We need the inner cup of a forearm prosthesis, which holds the stump and closes the outer socket from below. Heights run from the lowest edge of the user's silicone sleeve, where it folds back over the mouth.

- Sleeved stump: oval, 79.4 × 69.4 mm at 10 mm height, 72 × 63 at 55, rounding off to an end at 83.
- Sleeve: 1.5 mm thick where it folds outward over the mouth.
- Pin: 6 mm, on the axis, entering a bought lock 30 mm across and 12 high. Two M3 screws, 11 mm either side of the axis, hold the lock from inside the cup. Its release button points 70° anticlockwise from the socket's lower screw, seen from above, and the line of the two lock screws is square to it.
- Outer socket: rim at 68 mm, 84.6 mm outside and 81.6 inside. Its two M3 screws come in radially on opposite sides, in line with the oval's short axis, at heights 130.5 and 119; the socket's inner bosses end at radii 30.2 and 37.3.
- Battery: 52 × 34 × 21 mm, above the lock, with room to swell. Two 10 mm straps hold it down. The terminals of the socket's switch and charging jack hang beside it, on the side of the socket's lower screw, and must not touch it.

Loads are about 90 N of pull through the lock, 1.9 N m of twist, and 19 N m of bending when a full load is held out level. It meets sweat daily. We make 100 a year.

The stump's oval does the work against twist, so the cup follows it and needs no key. At 100 a year a powder-printed PA12 piece carries cup, lock seat and battery deck together.

The cup's side wall is 1.5 mm. Its end is 3 mm, because the lock pulls there and its countersunk screw heads must sit flush against the sleeve. The mouth flares on a 12 mm radius into a round brim of 2 mm radius, so the folded sleeve meets no edge.

A collar of 84.6 mm stops on the socket's rim, and a spigot centres it with 0.1 mm of play per side. Printing can leave a ring of this size 0.25 mm too wide, which is more than that play, so each spigot is sanded to its socket. Above the lock, a 1.5 mm deck at 102 mm height carries the battery in a bay of 56 × 38 mm: 2 mm of swelling room all round, inside a 4 mm kerb. The weak spot is bending: I estimate that 19 N m would press the skin with 380 kPa, which is too much. Held to 70 kPa, the 73 mm that this cup grips bear only 3.5 N m, so it must not be made until the lead engineer has chosen a cure. None lies within the brief, whose sleeve folds back at this mouth and which gives the stump's shape no further down. One choice is a cup that runs down the forearm until it grips 200 mm: the longer lever raises the bending to about 25 N m, but the pressure falls with the square of the length, to some 65 kPa. The longer cup also covers the muscles that steer the hand, so the electrodes must then move from their strap round the forearm into windows in cup and sleeve. The other choice is an upper-arm cuff on elbow hinges. On a forearm with 175 mm left, hinges 140 mm from the cup's middle hold back with 19 / 0.14 = 136 N, which the cuff must bear, and the cup presses evenly with 136 + 90 = 226 N, some 65 kPa. I would take the cuff: the hand's wrist joint lies 75 mm beyond the stump's end, and few forearms then have 200 mm left below the elbow.

Two posts rise past the battery to the socket's screws. Each ends in a 9 mm boss round a 4 mm insert hole, which leaves 2.5 mm of wall. Across both boss faces, 67 mm, a print can come out 0.2 mm too wide, and with no play they would jam between the socket's bosses. So each face stands back by 0.2 mm; the screws then draw the posts home.

The posts carry the bending as well. About 17 N m of it is left at the socket's rim, and over the 50 to 60 mm from spigot to screws that puts some 300 N across them. Feet 6 mm wide would see 40 to 70 MPa, depending on how they share it, where printed PA12 breaks near 48. So the posts and the webs that carry them down to the cup are both 10 mm wide, which keeps the feet to 25 MPa at most.

Until the lead engineer has chosen, the model below has the short cup, with neither electrode windows nor seats for elbow hinges.

The model, in build123d:

```python
"""Socket liner. Oval cup for the stump in its sleeve. The lock sits on its end, under a deck for the battery."""

import math
from functools import cache
from build123d import *

SOCKET_H = 140
SOCKET_WALL = 1.5
SOCKET_ROWS = [(42.3, 68), (47.7, 80), (50.2, 93), (49.5, 104), (46.3, 116), (41.5, 126), (34, 135), (27, SOCKET_H)]  # radius, height
LINER_SCREWS = {-1: (130.5, 35.2), 1: (119, 42.3)}  # height and radius of the head's seat, in front and at the back
LINER_GRIP, LINER_BOSS_D, LINER_BOSS_L = 5, 9, 8.2  # wall under these heads, and the bosses round their inserts
LINER_BOSS_GAP = 0.2  # from each boss to the socket's, until its screw draws the post home
LINER_POST_W = 10  # posts and their webs, which carry the hand's bending
FLARE_R = 12
FLARE = 40
BRIM_R = 2
BRIM_WALL = 2.3
CUFF_T = 1.5
BRIM_H = round(CUFF_T + BRIM_R + (FLARE_R - BRIM_R) * math.sin(math.radians(FLARE)), 2)
CUP_ROWS = [(BRIM_H, 39.7, 34.7), (30, 38.8, 34), (55, 36, 31.5), (70, 30.5, 27.5), (80, 21, 20), (83, 16, 16)]  # height and half axes of the oval cup, which are those of the stump in its sleeve
CUP_H = CUP_ROWS[-1][0]
CUP_FLOOR = 3
LINER_H = 102
LINER_WALL = 1.5
LOCK_D = 30
LOCK_TURN = 160
LOCK_SCREW_R = 11
LOCK_PIN_D = 6
PACK_L, PACK_W, PACK_H, TAPE_T, PACK_ROOM = 52, 34, 21, 2, 2  # two 103450 cells with their protection board, and room for them to swell
STRAP_X = 18.5
STRAP_W = 10
KERB_T = 1.5
KERB_H = 4
LEAD_IN = 0.5
COUNTERSUNK = {2: (4.48, 1.24, 1.3), 3: (6.72, 1.86, 2)}  # ISO 10642
CLEAR = {1.6: 2, 2: 2.4, 2.5: 2.9, 3: 3.4}
BREAK = 0.3  # chamfer on small turned pieces
DOWN = (Align.CENTER, Align.CENTER, Align.MAX)
CUT = Mode.SUBTRACT


def sin(degrees):
    return math.sin(math.radians(degrees))


def cos(degrees):
    return math.cos(math.radians(degrees))


def between(rows, at):
    """The row at a place, on curves that pass through the given rows without overshooting them."""
    steps = [b[0] - a[0] for a, b in zip(rows, rows[1:])]
    rates = [[(v - u) / h for u, v in zip(a, b)] for a, b, h in zip(rows, rows[1:], steps)]
    slopes = [rates[0], *([2 * p * q / (p + q) if p * q > 0 else 0 for p, q in zip(a, b)] for a, b in zip(rates, rates[1:])), rates[-1]]
    k = min(max(sum(r[0] <= at for r in rows) - 1, 0), len(steps) - 1)
    t, h = min(max((at - rows[k][0]) / steps[k], 0), 1), steps[k]
    return (at, *[(1 + 2 * t) * (1 - t) ** 2 * a + t * (1 - t) ** 2 * h * p + t * t * (3 - 2 * t) * b + t * t * (t - 1) * h * q for a, b, p, q in zip(rows[k], rows[k + 1], slopes[k], slopes[k + 1])][1:])


def even(rows, count):
    """Rows at even steps along the surface, so that a loft through them doesn't bulge."""
    run = [0]
    for a, b in zip(rows, rows[1:]):
        run.append(run[-1] + math.hypot(b[0] - a[0], max(abs(v - u) for u, v in zip(a[1:], b[1:]))))
    return [between([(s, *r) for s, r in zip(run, rows)], run[-1] * k / (count - 1))[1:] for k in range(count)]


def rod(d, start, end, mode=Mode.ADD):
    way = Vector(end) - Vector(start)
    add(Solid.make_cylinder(d / 2, way.length, Plane(origin=start, z_dir=way)), mode=mode)


def block(xs, ys, zs, mode=Mode.ADD):
    add(Solid.make_box(xs[1] - xs[0], ys[1] - ys[0], zs[1] - zs[0], Plane(origin=(xs[0], ys[0], zs[0]))), mode=mode)


def polygon(points, mode=Mode.ADD):
    area = sum(a[0] * b[1] - a[1] * b[0] for a, b in zip(points, points[1:] + points[:1]))
    return Polygon(*(points if area > 0 else points[::-1]), align=None, mode=mode)


def prism(plane, points, amount, mode=Mode.ADD, both=False):
    with BuildSketch(plane) as outline:
        polygon(points)
    extrude(plane * outline.sketch_local, amount=amount, dir=plane.z_dir, both=both, mode=mode)


def turned(points):
    """A body of revolution about z from its half section (radius, z)."""
    with BuildPart() as body:
        with BuildSketch(Plane.XZ):
            polygon(points)
        revolve(axis=Axis.Z)
    return body.part


LOCK = Rot(0, 0, LOCK_TURN) * Pos(0, 0, CUP_H + CUP_FLOOR)  # in the liner; +x points to its button


@cache
def cup_body(wall, end):
    """The inside of the stump's cup, grown by a wall at its sides and at its end."""
    with BuildPart() as cup:
        for z, a, b in even(CUP_ROWS, 12):
            with BuildSketch(Plane.XY.offset(z + end * ((z - BRIM_H) / (CUP_H - BRIM_H)) ** 4)):
                Ellipse(a + wall, b + wall)
        loft()
    return cup.part


FLARE_CENTRE = Vector(CUP_ROWS[0][1] + FLARE_R, BRIM_H)
BRIM_CENTRE = FLARE_CENTRE - Vector(cos(FLARE), sin(FLARE)) * (FLARE_R - BRIM_R)


def bow(centre, radii, start, angle):
    """A band between two arcs."""
    with BuildSketch() as band:
        with BuildLine():
            inside, outside = CenterArc(centre, radii[0], start, angle), CenterArc(centre, radii[1], start, angle)
            Line(inside @ 0, outside @ 0)
            Line(inside @ 1, outside @ 1)
        make_face()
    return band.sketch


def round_mouth(section):
    """A ring of that section round the cup's oval mouth."""
    _, a, b = CUP_ROWS[0]
    with BuildPart() as ring:
        revolve(Plane.XZ * section, Axis.Z)
        scale(by=(1, b / a, 1), about=(0, 0, 0))
    return ring.part


(lip, z0), deck, wall = SOCKET_ROWS[0], LINER_H - LINER_WALL, LOCK_D / 2 + 1
rim, bay_l, bay_w = lip - SOCKET_WALL - 0.1, PACK_L + 2 * PACK_ROOM, PACK_W + 2 * PACK_ROOM
with BuildSketch() as brim:
    add(bow(FLARE_CENTRE, (FLARE_R - BRIM_WALL, FLARE_R), 180, FLARE))
    with Locations(BRIM_CENTRE):
        Circle(BRIM_R)
with BuildPart() as liner:
    add(cup_body(LINER_WALL, CUP_FLOOR))
    add(turned([(0, z0 - 1.6), (lip, z0 - 1.6), (lip, z0), (rim, z0), (rim, z0 + 1.4), (rim - 0.6, z0 + 2), (rim - 1.6, z0 + 2), (rim - 1.6, z0), (0, z0)]))  # collar, with a spigot in the shell's rim
    with BuildSketch(Plane.XY.offset(deck)):
        RectangleRounded(bay_l + 2 * KERB_T, bay_w + 2 * KERB_T, 2 * KERB_T)
    extrude(amount=LINER_WALL + KERB_H)
    with BuildSketch(Plane.XY.offset(LINER_H)):  # battery bay
        RectangleRounded(bay_l, bay_w, KERB_T)
    extrude(amount=KERB_H, mode=CUT)
    block((-PACK_L / 2, PACK_L / 2), (bay_w / 2, bay_w / 2 + KERB_T), (LINER_H, LINER_H + TAPE_T + PACK_H))  # parts the pack from the tags of switch and charging socket
    with Locations((0, 0, LINER_H)):  # slots for the straps
        with GridLocations(2 * STRAP_X, PACK_W + PACK_ROOM, 2, 2):
            Box(STRAP_W + 1, PACK_ROOM, LINER_WALL, align=DOWN, mode=CUT)
    for s, (z, seat) in LINER_SCREWS.items():  # walls under the deck, and posts for the two screws
        r = seat - LINER_GRIP - LINER_BOSS_GAP
        block((-12, 12), sorted((s * wall, s * (wall + 2.5))), (CUP_H - 8, deck))
        prism(Plane.YZ, [(s * wall, CUP_H - 20), (s * 29, CUP_H - 20), (s * 29, deck), (s * wall, deck)], LINER_POST_W / 2, both=True)
        prism(Plane.YZ, [(s * (bay_w / 2 + 0.5), deck - 6), (s * 29, deck - 6), (s * (r - LEAD_IN), LINER_H + 10), (s * (r - LEAD_IN), z), (s * (r - LINER_BOSS_L), z), (s * (bay_w / 2 + 0.5), LINER_H + 2)], LINER_POST_W / 2, both=True)
        with Locations(Pos(0, s * r, z) * Rot(s * 90, 0, 0)):
            add(turned([(0, 0), (LINER_BOSS_D / 2 - BREAK, 0), (LINER_BOSS_D / 2, BREAK), (LINER_BOSS_D / 2, LINER_BOSS_L), (0, LINER_BOSS_L)]))
        rod(4, (0, s * r, z), (0, s * (r - 6.2), z), CUT)
    add(cup_body(0, 0), mode=CUT)
    add(round_mouth(brim.sketch))
    with Locations(LOCK * Pos(0, 0, -CUP_FLOOR) * Rot(180, 0, 0)):
        CounterSinkHole(LOCK_PIN_D / 2 + 0.5, LOCK_PIN_D / 2 + 2, CUP_FLOOR + 1, 90)
        with Locations((0, LOCK_SCREW_R), (0, -LOCK_SCREW_R)):
            CounterSinkHole(CLEAR[3] / 2, COUNTERSUNK[3][0] / 2, CUP_FLOOR + 1, 90)

result = liner.part
```
